The bottom block of a 3 t chain hoist has a chain idler above and a swivelling hook below. Two side cheeks join them. Positions are given from the idler's axis.

- Idler: 53 mm diameter, 40 mm wide. The cheeks should cover it from both sides, as the block is handled and set down on floors.
- Idler axle: 12 mm ends, with shoulders that set the cheeks' inner faces 41 mm apart.
- Hook crosshead: 12 mm trunnions, 57 mm below the idler's axis. They rock in the cheeks.
- Retaining rings on both pins sit 6.4 mm out from each cheek's inner face.
- Load: the hook's 29.4 kN is shared equally, 14.7 kN per cheek. At proof load it is 22.1 kN, without permanent set.
- Used in dust and damp air.
- Two per hoist, so 16,000 a year.

Each cheek is a strap in tension between two pins. It is blanked from 6 mm C45, which fits inside the retaining rings with 0.4 mm to spare, then quenched and tempered.

Pressure at the pins governs: 14.7 kN / (12 × 6 mm) = 204 MPa, and about 307 MPa at proof load. The tempered steel is there for this. The section through the lower hole sees only 14.7 kN / (26.4 × 6 mm) = 93 MPa.

The upper part is about 64 mm wide and reaches at least 2 mm beyond the idler's rim all round. Below it the cheek narrows to 39 mm. With no hole there, that section carries 63 MPa, so the narrowing costs no strength and saves mass.

Both holes are 12.25 mm, which lets the trunnions rock freely. The side corners are rounded to 4 mm, which suits the blanking tool and the hand.

The part in OpenSCAD (millimetres):

```openscad
// Cheek.

$fn = 96;

PIN_GAP = 57;
PIN_HOLE = 12.25;
CHEEK_W = 65;
CHEEK_TOP = 33;
CHEEK_WAIST = 39;
CHEEK_WAIST_AT = -32;
CHEEK_BOTTOM = -74;
CHEEK_CROWN = [10, 29.5];
CHEEK_FLANK = 65;
CHEEK_T = 6;

waist = CHEEK_WAIST / 2;
corner_r = 4;
eps = 0.01;

// The crown arc is level at the top and runs through CHEEK_CROWN
crown_drop = CHEEK_TOP - CHEEK_CROWN.y;
crown_r = (pow(CHEEK_CROWN.x, 2) + pow(crown_drop, 2)) / (2 * crown_drop);
crown_c = [0, CHEEK_TOP - crown_r];

// The flank arc bulges outwards from CHEEK_CROWN to the widest point
flank_end = [CHEEK_W / 2, 0];
chord = flank_end - CHEEK_CROWN;
flank_c = (CHEEK_CROWN + flank_end) / 2
    + [chord.y, -chord.x] / norm(chord)
    * sqrt(pow(CHEEK_FLANK, 2) - pow(norm(chord) / 2, 2));

function angle(v) = atan2(v.y, v.x);

// Points of an arc from angle a to angle b, without its end point
function arc(c, r, a, b, n = 32) =
    [for (i = [0 : n - 1])
        let (t = a + (b - a) * i / n) c + r * [cos(t), sin(t)]];

// Right-hand outline, from the top down to the bottom
side = concat(
    arc(crown_c, crown_r, 90, angle(CHEEK_CROWN - crown_c)),
    arc(flank_c, CHEEK_FLANK, angle(CHEEK_CROWN - flank_c), angle(flank_end - flank_c)),
    [flank_end, [waist, CHEEK_WAIST_AT]],
    arc([0, CHEEK_BOTTOM + waist], waist, 0, -90),
    [[0, CHEEK_BOTTOM]]
);

module blank() {
    // Working from the inside out: round the flank corners, then the waist corners
    offset(r = -corner_r) offset(delta = corner_r)
        offset(r = corner_r) offset(delta = -corner_r)
            polygon(concat(
                side,
                [for (i = [len(side) - 2 : -1 : 1]) [-side[i].x, side[i].y]]
            ));
}

module cheek() {
    difference() {
        linear_extrude(CHEEK_T) blank();
        for (y = [0, -PIN_GAP])
            translate([0, y, -eps])
                cylinder(d = PIN_HOLE, h = CHEEK_T + 2 * eps);
    }
}

cheek();
```
